Needed at 2,000 a year, this is one half of a clamp that ties a cross tube to a drone's rear landing leg, and the same piece must serve left and right. Both tubes are 22 mm across and lie in one plane; from the point where their axes meet, the cross tube runs at 84° to the upper leg and begins 14 mm out. The other half faces it across a 0.8 mm gap and has screw bosses for 3.5 mm screws at (-19, 20), (22, 20) and (0, -18.5) mm, counted up the leg and toward the cross tube; a hard landing pulls the cross tube with 110 N, amid spray, mud and sun.

The split lies in the plane of both axes, so each half holds less than half of either tube and both troughs come straight off the mould's core. Nothing is undercut. That makes it a simple moulding, and PA6-GF30 is stiff enough to keep its grip.

The troughs are 22 mm like the tubes, and the 0.8 mm gap makes sure that the screws squeeze the tubes before the halves touch. The shell runs 64 mm along the leg and reaches 46 mm out, which leaves 32 mm of grip on the cross tube. It is 3 mm thick on the leg and 2.6 on the branch.

A flange 3.6 mm thick joins the three screw points, two in the angles beside the branch and one behind the leg, so the pull of 110 N has a screw on each side of it. The holes are 4 mm, clear of the 3.5 mm screws, which bite only in the other half.

CAD program (CadQuery, mm):

```python
"""Tee cap."""

import math
import cadquery as cq

PIN_DRAFT = 0.6
FRAME_AT, FRAME_PITCH = (16, 0, 466), 12
NODE_X, NODE_Y = 245.5, 147.5  # where the beams' centre lines cross
NODE_H = 68
CLAMP_GAP = 0.8
SKID_D = 22
SKID_LEAN = 8
LEG_AT = (9.5, 3)
LEG_RAKE = 15
SKID_END = (409, 15)  # x, z of the skid's rear end
SKID_KNEE = 96  # down each leg from the frame
TEE_L, TEE_ARM, TEE_WALL, TEE_SCREWS = 64, 46, 3, [(-19, 20), (22, 20), (0, -18.5)]


def polar(r, angle, at=(0, 0)):
    return (at[0] + r * math.cos(math.radians(angle)), at[1] + r * math.sin(math.radians(angle)))


FRAME = cq.Location(FRAME_AT, (0, FRAME_PITCH, 0))

# The skid's plane: x along the frame, y up the legs.
GEAR = cq.Plane(FRAME * cq.Location((0, LEG_AT[1] - NODE_Y, -NODE_H / 2), (90 - SKID_LEAN, 0, 0)))


def in_gear_plane(x, z):
    """The point of the skid's plane at x and z."""
    n, o = GEAR.zDir, GEAR.origin
    return cq.Vector(x, o.y - (n.x * (x - o.x) + n.z * (z - o.z)) / n.y, z)


KNEE = GEAR.toWorldCoords(polar(SKID_KNEE, LEG_RAKE - 90, (NODE_X - LEG_AT[0], 0)))
REAR_LEG = KNEE - in_gear_plane(*SKID_END)
TEE_SKEW = 90 - math.degrees(REAR_LEG.getAngle(cq.Vector(0, 1, 0)))
TEE_FLANGE, TEE_BOSS = 4, 12

outer = SKID_D / 2 + TEE_WALL

bar = (
    cq.Workplane("XY")
    .polyline([
        (-TEE_L / 2, 0),
        (-TEE_L / 2, outer - 2.5),
        (1.5 - TEE_L / 2, outer),
        (TEE_L / 2 - 1.5, outer),
        (TEE_L / 2, outer - 2.5),
        (TEE_L / 2, 0),
    ])
    .close()
    .revolve(360, (0, 0, 0), (1, 0, 0))
)

branch = (
    cq.Workplane("XY")
    .polyline([(0, 0), (outer - 0.4, 0), (outer - 0.4, TEE_ARM - 1.5), (outer - 2.5, TEE_ARM), (0, TEE_ARM)])
    .close()
    .revolve(360, (0, 0, 0), (0, 1, 0))
    .rotate((0, 0, 0), (0, 0, 1), -TEE_SKEW)
)

flange_outline = (
    cq.Sketch()
    .polygon([(-29, 8), (-10, -24), (10, -24), (29, 8), (29, 26), (14, 40), (-7, 40), (-29, 23), (-29, 8)])
    .vertices("<Y or >>Y[2] or >>Y[3]").fillet(6).reset()
    .vertices(">Y").fillet(4).reset()
    .vertices(">>Y[2]").fillet(2).reset()  # the widest corners, at y = 8
)
flange = cq.Workplane("XY").placeSketch(flange_outline).extrude(TEE_FLANGE, taper=5)

upper_half = cq.Workplane("XY", origin=(0, 0, CLAMP_GAP / 2)).box(200, 200, 50, centered=(True, True, False))

bar_bore = cq.Workplane("YZ").circle(SKID_D / 2).extrude(TEE_L, both=True)
branch_bore = (
    cq.Workplane("XZ")
    .circle(SKID_D / 2)
    .extrude(-TEE_L)
    .rotate((0, 0, 0), (0, 0, 1), -TEE_SKEW)
)
screw_holes = cq.Workplane("XY").pushPoints(TEE_SCREWS).circle(4 / 2).extrude(TEE_BOSS + 1, taper=PIN_DRAFT)

result = (
    bar.union(branch)
    .union(flange)
    .intersect(upper_half)
    .cut(bar_bore)
    .cut(branch_bore)
    .cut(screw_holes)
)
```
